A patrol robot's white tower has a scanner slot across its front, and a dark blue band is wanted below it. The tower's face leans back by 21.5 degrees and is 148 mm wide; from its corners the cheeks run back for 176 mm, 160 mm rearward and 73 mm outward. Heights are measured down from the slot's lower edge. The shell's own cut edge lies at 2 mm and should be hidden. The shell has one M3 thread in each cheek, 25 mm behind the corner and 34 mm down. From 37 mm behind the corner, a side pod stands 3 mm off the cheek, below 16 mm down. A second blue plate, above the slot, reaches down past each end of it and leaves a 0.2 mm joint over a band that is level with the slot's lower edge. The band is outdoors and carries no load; 60 are needed a year.

A separate plate gets its blue before assembly, so nobody has to mask the white tower. It is 2 mm aluminium, laser-cut, with two folds of 64 degrees that follow the raked corners, and painted.

The band is 46 mm high. Its upper edge lies level with the slot's, so it stands 2 mm above the shell's cut edge and hides it. Each cheek is 171 mm long and starts 1.3 mm ahead of the shell's corner, as the plate lies outside it, which leaves 6.6 mm before the cheek's rear end.

Two M3 screws hold it, one beside each fold, in 3.4 mm holes. That leaves nearly 150 mm of cheek without a screw. The side pods look after it: they stand 3 mm off the tower and the plate is 2 mm thick, so its tails are trapped with about 1 mm of play. A thicker plate would use up that gap. The tails could rattle on rough paving, which a strip of tape behind them would cure.

The part in CadQuery (millimetres):

```python
"""Lower waist plate, where it sits on the robot: z is the height above the ground, with the slot's lower edge at 786, and the robot faces -Y."""

import math
import cadquery as cq

CLEAR = 3.4  # ISO 273 clearance hole for M3
SKIN = 2
RAKE = math.tan(math.radians(21.5))
PROW_Y = -263
PROW_Z = 1152
PROW_X = 74
CORE_X = 147
CHEEK = 160
WAIST_Z, WAIST_REACH, SLOT_Z = 740, 0.97, 786
WAIST_SCREW = (0.14, 752)  # share of the cheek's width, height


def prow_y(z):
    """The raked front of the tower at a height."""
    return PROW_Y - (PROW_Z - z) * RAKE


def cheek(share, z):
    """A point on the tower's cheek, from its front edge (0) to its rear edge (1)."""
    return cq.Vector(PROW_X + share * (CORE_X - PROW_X), prow_y(z) + share * CHEEK, z)


X = cq.Vector(1, 0, 0)
UP = cq.Vector(0, RAKE, 1).normalized()  # up the rake, along both bends
CHEST_OUT = cq.Vector(0, -1, RAKE).normalized()
CHEEK_OUT = (cheek(1, 0) - cheek(0, 0)).cross(UP).normalized()
REARWARD = UP.cross(CHEEK_OUT)

# The outer skin's lower corner, where front and cheek would meet without the bend
corner = cheek(0, WAIST_Z) + (CHEST_OUT + CHEEK_OUT) * (SKIN / (1 + CHEST_OUT.dot(CHEEK_OUT)))
height = (cheek(0, SLOT_Z) - cheek(0, WAIST_Z)).Length

# Bent at an inner radius of one thickness
angle = CHEST_OUT.getAngle(CHEEK_OUT)
back = 2 * SKIN * math.tan(angle / 2)

# The cheek's level edges climb against the bend line
run = cheek(WAIST_REACH, WAIST_Z) - cheek(0, WAIST_Z)
length, rise = run.dot(REARWARD), run.dot(UP)
step = back * rise / length


def bend_point(radius, turn):
    """A point of the bend's section, seen along the bend from the outer corner."""
    return (-back + radius * math.sin(turn), 2 * SKIN - radius * math.cos(turn))


front = (
    cq.Workplane(cq.Plane(cq.Vector(0, corner.y, corner.z), X, CHEST_OUT))
    .center(0, height / 2)
    .rect(2 * (corner.x - back), height)
    .extrude(-SKIN)
)

bend = (
    cq.Workplane(cq.Plane(corner + UP * step, X, UP))
    .moveTo(*bend_point(2 * SKIN, 0))
    .threePointArc(bend_point(2 * SKIN, angle / 2), bend_point(2 * SKIN, angle))
    .lineTo(*bend_point(SKIN, angle))
    .threePointArc(bend_point(SKIN, angle / 2), bend_point(SKIN, 0))
    .close()
    .extrude(height - step)
)

flange = (
    cq.Workplane(cq.Plane(corner, REARWARD, CHEEK_OUT))
    .polyline([(back, step), (length, rise), (length, rise + height), (back, step + height)])
    .close()
    .extrude(-SKIN)
)

# The hole for the waist plate's screw
screw_hole = (
    cq.Workplane(cq.Plane(cheek(*WAIST_SCREW), REARWARD, CHEEK_OUT))
    .circle(CLEAR / 2)
    .extrude(2 * SKIN, both=True)
)

side = bend.union(flange.cut(screw_hole))

result = front.union(side).union(side.mirror("YZ"))
```
